A drone's outer wing changes from a large spar tube to a small one, and the small one has to sit lower to stay inside the thinning wing. Design the piece that joins them.

Both tubes are aluminium. The large one has a 25.6 mm bore. The small tube is 16 mm outside, and its axis lies 3.7 mm below the large one's, parallel to it. They overlap by 160 mm, and two of these pieces sit in the overlap with their middles 140 mm apart. Everything is assembled once and never parted.

In a 2.5 g gust the small tube brings 70 N m and 180 N into the joint. That makes up to about 700 N across one piece. Temperature runs from -20 to 50 °C, with some damp. Four per aircraft, 600 a year.

Both tubes are round, so the joint is a round plug with an eccentric hole. I turn it from 6061-T6 bar, which is the tubes' kind of metal and so grows with them in heat.

The outside is 25.5 mm, which leaves 0.05 mm all round for adhesive in the 25.6 mm bore. The hole is reamed to 16.03 mm, 3.7 mm off centre. It is drilled in a jig after turning. The wall is then about 1.0 mm on its thin side, less at the edges, and 8.4 mm opposite; the large tube backs the thin side.

A length of 15 mm is plenty: 700 N over 16 × 15 mm is about 3 MPa. Both outer edges have 0.5 mm chamfers, and one end of the hole has a small countersink, so that the tubes enter without scraping off the adhesive. On the thin side, chamfer and countersink leave a rim only 0.15 mm wide at that end. It dents easily, so it is checked for burrs before the piece goes into the large tube, where the inner one is out of reach; the 14 mm between the chamfers carry the load.

CAD program (build123d, mm):

```python
"""Spar bush. Holds the tip spar off centre in the outer spar."""

from collections import namedtuple
from build123d import *

Z = Vector(0, 0, 1)
PITCH = {3: 0.5, 4: 0.7, 5: 0.8, 6: 1.0}
spar_z = 7.5
tip_spar_z = 3.8
outer_spar = (28, 1.2)
tip_spar = (16, 1.2)
bush_length = 15
Bore = namedtuple("Bore", "at along d depth kind through sink", defaults=("plain", True, 0))


def rod(at, along, d, length):
    return Solid.make_cylinder(d / 2, length, Plane(origin=at, z_dir=along))


def cut(*solids):
    add(list(solids), mode=Mode.SUBTRACT)


def pilot_of(hole):
    """Diameter and depth that the drill goes to, ahead of the tap or reamer."""
    if hole.kind == "tapped":
        return round(hole.d - PITCH[hole.d], 1), hole.depth + 2.5 * PITCH[hole.d]
    return (round(hole.d - 0.2, 1) if hole.d < 13 else round(hole.d) - 0.5, hole.depth + 1) if hole.kind == "reamed" else (hole.d, hole.depth)


def drill(holes):
    """Cuts plain, reamed and tapped holes; a blind one ends in the drill's point."""
    for hole in holes:
        at, along = Vector(hole.at), Vector(hole.along).normalized()
        cut(rod(at - along * 0.5, along, hole.d, hole.depth + 0.5))
        if not hole.through:
            d, depth = pilot_of(hole)
            cut(rod(at, along, d, depth).fuse(Solid.make_cone(d / 2, 0, 0.3 * d, Plane(origin=at + along * depth, z_dir=along))))
        if hole.sink:
            cut(Solid.make_cone(hole.sink / 2, 0, hole.sink / 2, Plane(origin=at, z_dir=along)))


plug_r = outer_spar[0] / 2 - outer_spar[1] - 0.05
spar_bush_holes = [Bore((0, tip_spar_z - spar_z, bush_length), -Z, tip_spar[0] + 0.03, bush_length, "reamed", True, tip_spar[0] + 0.8)]
holes = spar_bush_holes

with BuildPart() as insert:
    Cylinder(plug_r, bush_length, align=(Align.CENTER, Align.CENTER, Align.MIN))
    chamfer(insert.edges().filter_by(GeomType.CIRCLE), 0.5)
    drill(holes)

result = insert.part
```
